Two of these blades form a drone's folding propeller that turns clockwise seen from above; together they lift 61 N at 4,550 rpm in hover and 110 N at 6,100 rpm. A blade swings 90° either way on an upright pivot 24 mm from the rotor's axis, round an aluminium bush 13 mm outside and 6 mm high with a groove 2 mm wide and 0.5 mm deep, between flat 18 mm washers 6 mm apart; the hub's boss begins 13.5 mm inboard of the pivot, and the next rotor's axis is 668 mm away. Blades are replaced often, must match each other closely, work in rain and up to 60 °C, and 400 a year go into new aircraft.

Matching shape and steady replacement call for moulding. I use PA6-GF30, moulded round the bush, whose groove keys it in place.

The tip runs at 292 mm from the rotor axis, which keeps neighbouring discs 84 mm apart. The chord is widest, 48 mm, at 56 mm from the pivot and narrows to about 18 mm at the tip. Pitch falls from 16° to 8° over the same length, because the outer blade moves faster. Thickness falls from 4.3 to 1.6 mm, and the edges stay 0.8 mm thick so that the mould fills. The tip's corners are rounded.

The eye has a 13 mm radius, 0.5 mm clear of the boss, and is 6 mm high to fit between the washers. At 6,100 rpm a blade of about 35 g, with its centre 123 mm from the axis, pulls with 1.76 kN. Spread over 2 × 6.5 × 6 mm of eye that is 23 MPa on average. The local peak is estimated at 52 MPa, against 75 MPa for the moist, warm material, and is still to be tested.

CAD program (build123d, mm):

```python
"""Propeller blade CW."""

import math
from build123d import *

PIVOT_R, PROP_R, EYE_R, EYE_H = 24, 292, 13, 6
EYE_BUSH_D, EYE_KEY = 13, (12, 2)           # moulded in, and keyed by a groove
BLADE_PIN_D = 8
BLADE = [(5, 9, -9, 0, 0, 5.2, 4), (11, 11, -11.5, 0, 0, 5.2, 3.2), (17, 13, -17, 0.6, 3, 5, 2), (24, 14.5, -24, 3, 9, 4.6, 1.2),
         (32, 15, -29, 5, 13, 4.4, 0.8), (42, 15.5, -31.5, 6, 15, 4.4, 0.8), (56, 15.5, -32.5, 6.5, 16, 4.3, 0.8),
         (76, 15.5, -32, 6.5, 16, 4.1, 0.8), (104, 14.5, -29.5, 6, 15.5, 3.7, 0.8), (136, 13, -26, 5, 14.5, 3.3, 0.8),
         (172, 11.5, -22, 3.5, 13, 2.8, 0.8), (208, 10.5, -17.5, 2, 11, 2.4, 0.8), (240, 9.5, -13, 0.5, 9.5, 2, 0.8), (270, 8.5, -9, -1, 8, 1.6, 0.8)]
AEROFOIL = [(0, 0), (0.05, 0.55), (0.15, 0.88), (0.3, 1), (0.5, 0.87), (0.75, 0.5), (1, 0)]  # along the chord, share of the thickness
TIP_R = 6.5
EYE_BORE = BLADE_PIN_D + 0.1


def make_blade_bush():
    with BuildPart() as bush:
        Cylinder(EYE_BUSH_D / 2, EYE_H)
        with BuildSketch():
            Circle(EYE_BUSH_D)
            Circle(EYE_KEY[0] / 2, mode=Mode.SUBTRACT)
        extrude(amount=EYE_KEY[1] / 2, both=True, mode=Mode.SUBTRACT)
        Hole(EYE_BORE / 2)
    return bush.part


def camber_point(row, along, hand):
    """A point of a blade section's middle line; along is 0 at the leading edge and 1 at the trailing edge."""
    x, lead, trail, rise, pitch = row[:5]
    chord, slope = lead - trail, math.tan(math.radians(pitch))
    camber = 4 * along * (1 - along) * chord * min(0.035, slope / 6)
    return Vector(x, hand * (lead - along * chord), rise - along * chord * slope + camber)


hand = -1

sections = []
for row in BLADE:
    thick, land = row[5:]
    skins = [[camber_point(row, along, hand) + Vector(0, 0, side * (land + (thick - land) * share) / 2) for along, share in AEROFOIL] for side in (1, -1)]
    back, belly = [Edge.make_spline(skin, parameters=[along for along, _ in AEROFOIL]) for skin in skins]
    sections.append(Face(Wire([back, Edge.make_line(skins[0][-1], skins[1][-1]), belly, Edge.make_line(skins[1][0], skins[0][0])])))
with BuildPart() as wing:
    loft(sections)
    with BuildSketch():  # rounded tip
        with Locations((PROP_R - PIVOT_R, 0)):
            Rectangle(10, 40, align=(Align.MIN, Align.CENTER))
        for edge, side in ((BLADE[-1][1], hand), (-BLADE[-1][2], -hand)):
            with Locations((PROP_R - PIVOT_R - TIP_R, side * (edge + 1.5 - TIP_R))):
                Rectangle(10, 20, align=(Align.MIN, Align.MIN if side > 0 else Align.MAX))
                Circle(TIP_R, mode=Mode.SUBTRACT)
    extrude(amount=20, both=True, mode=Mode.SUBTRACT)
    Cylinder(EYE_R, EYE_H)
    Hole(EYE_KEY[0] / 2)
    add(make_blade_bush(), mode=Mode.SUBTRACT)

result = wing.part
```
